The hood of a robot is lowered over its tower and screwed on from outside, through its sloping edges. Along each side something must meet those screws.

Seen from the front, with the tower's axis at x = 0 and the supporting plate's top at z = 0:
- The hood's edge slopes at 45°. Its inner face passes through x = 169.1, z = 116.1, where three M6 screws enter square to it, 170 mm apart along the side.
- The hood's skirt has its inner face at x = 178.8 and must slide down past.
- The plate has three tapped M4 holes at x = 155, also 170 mm apart and level with the hood's screws.
- Load: a 5 kg hood shaken at 2 g, so 50 N a side in any direction.
- The screws' inner ends can't be reached.

Both sides are alike. 600 a year, inside, dry.

I need a foot on the plate, a wall up beside the skirt and a seat under the slope. One strip of 1.52 mm DC01 gives all three with two bends, 90° at the foot and 45° at the top. It is zinc plated, since it doesn't show.

The wall stands at x = 178, 0.8 mm inside the skirt. The sloping flange is 23.5 mm wide and carries three M6 clinch nuts. The rail is 380 mm long, 20 mm past the outer screws. Its foot holes are 5.2 mm for M4, so the rail can settle to the hood before it is tightened. The hood covers the foot screws, so they are only nipped while it is screwed on to draw the rails into place, and tightened once it is lifted off again.

Two windows of 135 × 70 mm take 0.22 kg out of each wall. They leave 110 mm of strip: 50 N with a lever of 97 mm to the windows' lower edge gives 114 MPa with the rail on its own. The hood ties both rails together, which lowers that.

The part in CadQuery (millimetres):

```python
"""Hood rail. Its sloping flange lies under the hood's chamfer; the origin is on the upper plate at the tower's axis."""

import math
import cadquery as cq

T_SHELL = 1.21
T_BRACKET = 1.52
SETTING = {4: 5.2, 5: 6.2, 6: 7.2}  # holes with 0.6 of play all round, where bent or welded pieces meet
CLINCH = {4: (5.4, 7.9, 2), 5: (6.4, 8.7, 2), 6: (8.7, 11, 4)}  # clinch nuts: shank, body, height
WIDTH = 360
HALF_W = WIDTH / 2
DECK_Z = 485
CHAMFER = 20
HOOD_SCREW_PITCH = 170
UPPER_Z = 358
RAIL_X, RAIL_SCREW_X, RAIL_SCREW_PITCH = 178, 155, 170
ROOT_HALF = math.sqrt(0.5)

seat = cq.Vector(HALF_W - CHAMFER / 2 - T_SHELL * ROOT_HALF, DECK_Z - CHAMFER / 2 - T_SHELL * ROOT_HALF - UPPER_Z)
knee = cq.Vector(RAIL_X, seat.y - (RAIL_X - seat.x))
tip = seat + cq.Vector(-1, 1) * (11 * ROOT_HALF)

# Section of the bent sheet: the outer face up to the tip, then back along the inner face
rail = (
    cq.Workplane("XZ")
    .polyline(
        [
            (RAIL_SCREW_X - 10, 0),
            (RAIL_X, 0),
            (knee.x, knee.y),
            (tip.x, tip.y),
            (tip.x - T_BRACKET * ROOT_HALF, tip.y - T_BRACKET * ROOT_HALF),
            (knee.x - T_BRACKET, knee.y - T_BRACKET * math.tan(math.radians(22.5))),
            (RAIL_X - T_BRACKET, T_BRACKET),
            (RAIL_SCREW_X - 10, T_BRACKET),
        ]
    )
    .close()
    .extrude(HOOD_SCREW_PITCH + 20, both=True)
)
rail = rail.edges("|Y").edges(">>X[-2]").fillet(T_BRACKET)
rail = rail.edges("|Y").edges(">X").fillet(2 * T_BRACKET)

# Clinch nuts in the sloping flange
flange = cq.Plane(origin=(seat.x, 0, seat.y), xDir=(0, 1, 0), normal=(ROOT_HALF, 0, ROOT_HALF))
rail = (
    rail.copyWorkplane(cq.Workplane(flange))
    .rarray(HOOD_SCREW_PITCH, 1, 3, 1)
    .hole(CLINCH[6][0], 3)
)

# Screws into the upper plate
rail = (
    rail.copyWorkplane(cq.Workplane("XY", origin=(RAIL_SCREW_X, 0, 0)))
    .rarray(1, RAIL_SCREW_PITCH, 1, 3)
    .circle(SETTING[4] / 2)
    .cutBlind(3)
)

# Windows in the upright web
windows = (
    cq.Workplane("YZ", origin=(RAIL_X, 0, 54))
    .rarray(HOOD_SCREW_PITCH, 1, 2, 1)
    .rect(135, 70)
    .extrude(-T_BRACKET)
    .edges("|X")
    .fillet(12)
)
rail = rail.cut(windows)

result = rail
```
